- Seals the joint between a water cannon's outlet and its removable nozzle.
- The outlet's face is flat, 76 bore and 100 outside. The nozzle's face has the same bore and is wider.
- A swivel nut pulls the nozzle straight on, without turning it. When tight, the faces stand 2 mm apart. No stop sets this gap, only how far the nut is turned; its thread has a pitch of 2 mm.
- A 4 mm dowel crosses the joint 44 mm from the axis, to set the nozzle's angle.
- Water and foam solution at 10 bar, 16 bar in the test; left outdoors in all weathers.
- The joint is opened for cleaning, so the seal must be cheap to replace. 100 a year, plus spares.

Because the nozzle doesn't turn as it is drawn on, a flat ring won't be dragged or torn, and neither face needs a groove. It is cut from 2.5 mm EPDM sheet, which stands water, foam solution and weather. Closing to 2 mm squeezes it by a fifth. That is a quarter turn of the nut after both faces touch the rubber; more would crush the ring, as nothing stops the nut.

The ring is 76 inside and 100 outside, the full width of the outlet's face. Its bore is flush with the waterway until it is squeezed. Rubber keeps its volume, so the ring's 12 mm width then grows to about 15, and its bore bulges some 1.5 mm into the flow all round. This low, rounded lip leaves 92% of the waterway open.

That width is needed at the dowel. The 4 mm hole on a 44 mm radius leaves 4 mm of rubber on each side, so the seal is unbroken both inside and outside the pin. The pin also keeps the ring from dropping out while the nozzle is offered up.

The model, in CadQuery:

```python
"""Nozzle gasket."""

import cadquery as cq

GASKET_T = 2.5
OUTLET_BORE = 76
NECK_D = 100

CLOCK_R = 44
CLOCK_D = 4

result = (
    cq.Workplane("XY")
    .circle(NECK_D / 2)
    .circle(OUTLET_BORE / 2)
    .pushPoints([(0, CLOCK_R)])
    .circle(CLOCK_D / 2)
    .extrude(GASKET_T)
)
```
